In a robot's gripper, two gear trains face each other across a narrow gap. Each motor pinion has a bearing at its motor end. Its other end needs support too, or the gear's side load would bend the motor's shaft. One piece in the gap is to support both.

- Both pinions share one axis, 16.25 mm above the base plate.
- Each ends in a 12 mm journal with a 12 x 21 x 5 mm ball bearing, whose outward face is 7.94 mm from the gap's middle.
- Gears begin 8.65 mm from the middle.
- Clips on the gears above come down to 32.2 mm over the base.
- Housing walls are 46 mm apart.
- In the gap's middle plane, the base has 3 mm dowels 11 mm to each side, standing 6 mm proud, and M4 screws from below at 17.5 mm.
- Radial load: 450 N on one bearing.

The housing is covered. 40 a year.

Both bearings sit in one block, so their common height is set once. It is laser-cut from 15.88 mm 6061 plate, which puts its faces nominally where the bearings' outward faces must lie, 0.7 mm clear of the gears. At 30.25 mm high it passes 2 mm under the clips.

The foot is milled first, and a seat is bored from it in each face. The seats are 21.03 mm, so the bearings slide in and are held with retaining compound, without force on the finished trains. They are 5.2 mm deep for a 5 mm bearing; the spare 0.2 mm keeps the rings off the web between them. Rolled plate can be 0.5 mm over size, which moves each face out by 0.25 mm and would use up that spare. So the seats are bored to leave a web of 5.48 mm, centred on the dowel holes, whatever the plate's thickness. A 19 mm passage goes through that web.

A side load of 450 N, 16.25 mm up, tips the block with 7.3 N·m. The two M4 screws, 35 mm apart, answer with about 210 N. Two 3.03 mm dowel holes keep the axis in line when the block is refitted.

CAD program (build123d, mm):

```python
"""Pinion block. Carries the far end of both pinions

x is up, and the base plate's top lies at x = -66.25. z = 0 is one face of the block, and the gap's middle is z = 7.94.
"""

import math
from build123d import *

T16 = 15.88
PITCH = {3: 0.5, 4: 0.7, 5: 0.8, 6: 1, 8: 1.25, 10: 1.5, 14: 1.5}  # metric threads, coarse but for M14
BEARINGS = {"6004": (20, 42, 12, 27), "6801": (12, 21, 5, 14.9), "6804": (20, 32, 7, 23.8), "3903": (17, 30, 10, 21.2), "6902": (15, 28, 7, 19.2)}  # bore, outside, width, inner ring
SLIPS = {3: 3.03, 4: 4.03, 6: 6.03, 8: 8.03}
X = Vector(1, 0, 0)
Z = Vector(0, 0, 1)
BASE_TOP = -66.25
BLOCK_FOOT = 45.5
BLOCK_FEET = (-17.5, 17.5)
FRONT_DOWEL = 6
PINION_DOWELS = (-11, 11)
MODULE = 1
PINION_TEETH = 18
IDLER_TEETH = 26
WHEEL_TEETH = 30
IDLER_Z = -MODULE * (WHEEL_TEETH + IDLER_TEETH) / 2
PINION_Z = IDLER_Z - MODULE * (IDLER_TEETH + PINION_TEETH) / 2
PINION_BLOCK_TOP = PINION_Z + 14


def frame(origin, z, x=None):
    return Plane(origin=origin, z_dir=z, x_dir=x).location


def rounded(points):
    """Lines and tangent arcs through (x, y) or (x, y, radius)."""
    spots, edges = [Vector(*p[:2]) for p in points], []
    last = spots[0]
    for before, here, after, point in zip(spots, spots[1:], spots[2:] + [None], points[1:]):
        start = end = here
        if after is not None and len(point) > 2 and point[2]:
            back, on = (before - here).normalized(), (after - here).normalized()
            half = math.acos(back.dot(on)) / 2
            start, end = here + back * (point[2] / math.tan(half)), here + on * (point[2] / math.tan(half))
        if (start - last).length > 1e-6:
            edges.append(Edge.make_line(last, start))
        if start != end:
            edges.append(Edge.make_three_point_arc(start, here + (back + on).normalized() * (point[2] / math.sin(half) - point[2]), end))
        last = end
    return edges


def outline(points, plane=Plane.XY):
    """A closed shape with rounded corners."""
    seam = ((points[0][0] + points[-1][0]) / 2, (points[0][1] + points[-1][1]) / 2)
    face = Face(Wire(rounded([seam, *points, seam]))).clean()
    return plane * (face if face.normal_at().Z > 0 else -face)


def cut_round(profile, spots, along):
    tool = Solid.revolve(outline([(0, 0), *profile, (0, profile[-1][1])] if profile[-1][0] else [(0, 0), *profile], Plane.XZ), 360, Axis.Z)
    add([tool.moved(frame(spot, along)) for spot in spots], mode=Mode.SUBTRACT)


def drilled(d, spots, depth, along=-Z, lead=0):
    """Through holes and flat-floored seats, with a lead-in if they take a fit. At a thread's diameter they are tapped."""
    cut_round(([(d / 2 + lead, 0)] if lead else []) + [(d / 2, lead), (d / 2, depth)], spots, along)


def tapped(size, spots, depth, along=-Z):
    """Blind threads; the tap drill goes three pitches further."""
    core, floor = round(size - PITCH[size], 1) / 2, depth + 3 * PITCH[size]
    cut_round([(size / 2, 0), (size / 2, depth), (core, depth), (core, floor), (0, floor + 0.6 * core)], spots, along)


def blind(d, spots, depth, along=-Z):
    """Holes that end in the drill's point."""
    cut_round([(d / 2, 0), (d / 2, depth), (0, depth + 0.3 * d)], spots, along)


PINION_BEARING_SEAT, PINION_PASSAGE = (BEARINGS["6801"][1] + 0.03, BEARINGS["6801"][2] + 0.2), 19  # the seat's diameter and depth, with room for retaining compound; the passage's diameter


def pinion_block_outline(low=BASE_TOP):
    return outline([(low, -BLOCK_FOOT / 2), (PINION_BLOCK_TOP, -BLOCK_FOOT / 2, 6), (PINION_BLOCK_TOP, BLOCK_FOOT / 2, 6), (low, BLOCK_FOOT / 2)])


with BuildPart() as pinion_block:
    extrude(pinion_block_outline(), T16)
    for z, inward in ((0, Z), (T16, -Z)):
        drilled(PINION_BEARING_SEAT[0], [(PINION_Z, 0, z)], PINION_BEARING_SEAT[1], inward, lead=0.5)
    drilled(PINION_PASSAGE, [(PINION_Z, 0, T16)], T16)
    tapped(4, [(BASE_TOP, y, T16 / 2) for y in BLOCK_FEET], 11, X)
    blind(SLIPS[3], [(BASE_TOP, y, T16 / 2) for y in PINION_DOWELS], FRONT_DOWEL + 0.7, X)

result = pinion_block.part
```
